Inside the foam lower jaw of an animatronic head, one stiff part must carry the jaw, its beak and the tongue. It joins two upright 6 mm arms whose inner faces are 85 mm apart. Measured forward from the jaw's hinge, the arms offer an edge from 60 to 100 mm, 67 mm below the hinge. The beak ends at 360 mm and is only about 80 mm wide at 335 mm. If something blocks the chin halfway through opening, the beak is pushed up with about 55 N at 330 mm from the hinge, and with 2.5 times that until the fuse blows if the motor stalls. Thirty a year.

Foam can't hold its own beak out in front of the arms, so the plate runs on into it, to 328 mm from the hinge. It fills the 85 mm between the arms along their 40 mm edges, where it is welded, then tapers to a round nose of 20 mm radius that stays well inside the beak.

Bending is greatest where the arms end: 55 N × 230 mm = 12.7 N m. An 85 × 3 mm section has 127.5 mm³, so the stress is 99 MPa. With 2 mm sheet it would be about 220 MPa, close to yield in ordinary use. A stalled motor brings even the 3 mm plate to about 250 MPa, just past yield, so the fuse has to act.

It is cut flat by laser from S235. Adhesive holds the foam above and below, so no holes are needed.

The model, in build123d:

```python
"""Jaw plate.

Forward is -y, and the jaw's hinge is at y = -1000, 67 mm above the plate's underside at z = 0.
"""

from build123d import *

JAW_ARM_X = 42.5
JAW_PLATE = 3
JAW_PLATE_YS = (-1060, -1100, -1308)
JAW_PLATE_NOSE = 20

rear, front, nose = JAW_PLATE_YS
side = [(JAW_PLATE_NOSE, nose), (JAW_ARM_X, front), (JAW_ARM_X, rear)]
with BuildPart() as piece:
    with BuildSketch():
        with BuildLine():
            Polyline(*side, *[(-x, y) for x, y in side[::-1]])
            CenterArc((0, nose), JAW_PLATE_NOSE, 180, 180)
        make_face()
    extrude(amount=JAW_PLATE)

result = piece.part
```
